Design the cover for the motor's driver board at the lower end of a wall-hung photoresist pump, where resist and solvent may splash when the filter beside it is changed. Measured with x from the middle between two frame walls, y up the wall from the pump head's lower face and z out from the mounting wall, the frame walls have inner faces at x = ±39, run from y = -61 to -5 and stand up to z = 46 from a base sheet whose face is z = 2; M3 countersunk screws enter through them from outside at y = -54.5, z = 18, and a bulkhead at y = -2 has M3 threads at x = -22 and 27, z = 49.3. The filter dock swings over the cover and comes as near as z = 47.9 at y = -53; 1,500 covers are needed a year.

The frame's walls already close two sides, so the cover is an end face and a lid, with short side lips and a tab to fasten it. I cut it by laser from 1 mm 304 sheet and fold it; the steel stands the solvent, and 1,500 a year need no press tool.

The lid's outer face lies at z = 45.5, which leaves 2.4 mm under the swinging dock. The lips are 13 mm deep and 0.2 mm clear of each wall, so the cover slides in between. They have 4.2 mm holes for press-in M3 nuts, because the inside can't be reached once the cover is on.

At the bulkhead a tab 59 mm wide turns outward to meet the two threads. Reliefs of 1.5 mm beside it let it bend without tearing the lid. Its 3.4 mm holes end 1.1 mm from the bend, so they are drilled after folding.

CAD program (build123d, mm):

```python
"""Front cover."""

import math
from build123d import *

X, Y, Z = Vector(1, 0, 0), Vector(0, 1, 0), Vector(0, 0, 1)
CLEAR = {2: 2.2, 2.5: 2.9, 3: 3.4, 4: 4.3, 5: 5.3}
HEAD_X = 2.5
FRAME_T = 2
COVER_T = 1
WALL_HALF = 41
WALL_Y0 = -61
BOX_HALF, BOX_Z0, BOX_Z1, BOX_SIDE, BOX_GAP, BOX_SCREW = WALL_HALF - FRAME_T - 0.2, 2.3, 45.5, 13, 0.2, (-54.5, 18)
TAB_W, TAB_H, TAB_SCREWS = 59, 8, [(HEAD_X + s * 24.5, 49.3) for s in (-1, 1)]
CLINCH_D = 4.2


def at(x, y, z, way=Z):
    """The place of a piece whose own z points along way."""
    return Plane((x, y, z), x_dir=Z.cross(way) * math.copysign(1, way.X) if way.X else X, z_dir=way).location


def across(y):
    """A sketch plane in x and z at y; it extrudes toward -y, down the wall."""
    return Plane.XZ.offset(-y)


def patch(u0, u1, v0, v1, r=0, mode=Mode.ADD):
    """A rectangle by its edges."""
    with Locations(((u0 + u1) / 2, (v0 + v1) / 2)):
        if r:
            RectangleRounded(abs(u1 - u0), abs(v1 - v0), r, mode=mode)
        else:
            Rectangle(abs(u1 - u0), abs(v1 - v0), mode=mode)


def outline(*corners):
    """A face through corners (u, v) or (u, v, radius)."""
    with BuildSketch(mode=Mode.PRIVATE) as face:
        Polygon(*[c[:2] for c in corners], align=None)
        for u, v, r in (c for c in corners if len(c) == 3):
            fillet(face.vertices().sort_by_distance((u, v))[0], r)
    return face.face() if face.face().normal_at().Z > 0 else -face.face()


def both_sides(corners):
    """The corners of a right-hand half, and their mirror image."""
    return [*corners, *[(-u, *rest) for u, *rest in corners[::-1]]]


def rod(d, z0, z1, place=Location(), mode=Mode.ADD):
    with Locations(place * Pos(0, 0, (z0 + z1) / 2)):
        Cylinder(d / 2, abs(z1 - z0), mode=mode)


def flange(start, end, out, up, t, height):
    """A square bend and its leg. start and end lie on the sharp outer corner; the sheet runs toward out, the leg toward up."""
    with BuildSketch(Plane(start, x_dir=out, z_dir=out.cross(up)), mode=Mode.PRIVATE) as section:
        with Locations((-2 * t, 2 * t)):
            Circle(2 * t)
            Circle(t, mode=Mode.SUBTRACT)
        patch(-2 * t, 0, 0, 2 * t, mode=Mode.INTERSECT)
        if height > 2 * t:
            patch(-t, 0, 2 * t, height)
    run = Vector(end) - Vector(start)
    extrude(section.sketch, run.length, dir=run.normalized())


t, bend = COVER_T, 2 * COVER_T
flat, tab_y, tab0, tab1 = BOX_HALF - bend, -FRAME_T, HEAD_X - TAB_W / 2, HEAD_X + TAB_W / 2
low, high = BOX_Z0 + bend, BOX_Z1 - bend
face = [(flat - bend, BOX_Z0), (flat, low), (flat, high - BOX_GAP), (flat - BOX_GAP, high)]
lid = [(flat - BOX_GAP, WALL_Y0 + bend), (BOX_HALF - 0.5, WALL_Y0 + BOX_SIDE), (BOX_HALF - 0.5, tab_y - 0.5, 1)]
with BuildPart() as cover:
    extrude(across(WALL_Y0 + t) * outline(*both_sides(face)), t)
    flange((BOX_GAP - flat, WALL_Y0, BOX_Z1), (flat - BOX_GAP, WALL_Y0, BOX_Z1), Z, Y, t, bend)
    with BuildSketch(Plane.XY.offset(BOX_Z1 - t)):
        add(outline(*both_sides(lid)))
        patch(tab0 - 1.5, tab1 + 1.5, tab_y - bend - t, 0, 0.5, Mode.SUBTRACT)
        patch(tab0, tab1, tab_y - bend - t, tab_y - bend)
    extrude(amount=t)
    flange((tab0, tab_y, BOX_Z1 - t), (tab1, tab_y, BOX_Z1 - t), Y, Z, t, TAB_H + t)
    for x, z in TAB_SCREWS:
        rod(CLEAR[3], 0, t, at(x, tab_y, z, -Y), Mode.SUBTRACT)
    for s in (-1, 1):
        flange((s * BOX_HALF, WALL_Y0, low), (s * BOX_HALF, WALL_Y0, high), X * s, Y, t, BOX_SIDE)
        rod(CLINCH_D, -t, 0, at(s * BOX_HALF, *BOX_SCREW, X * s), Mode.SUBTRACT)

result = cover.part
```
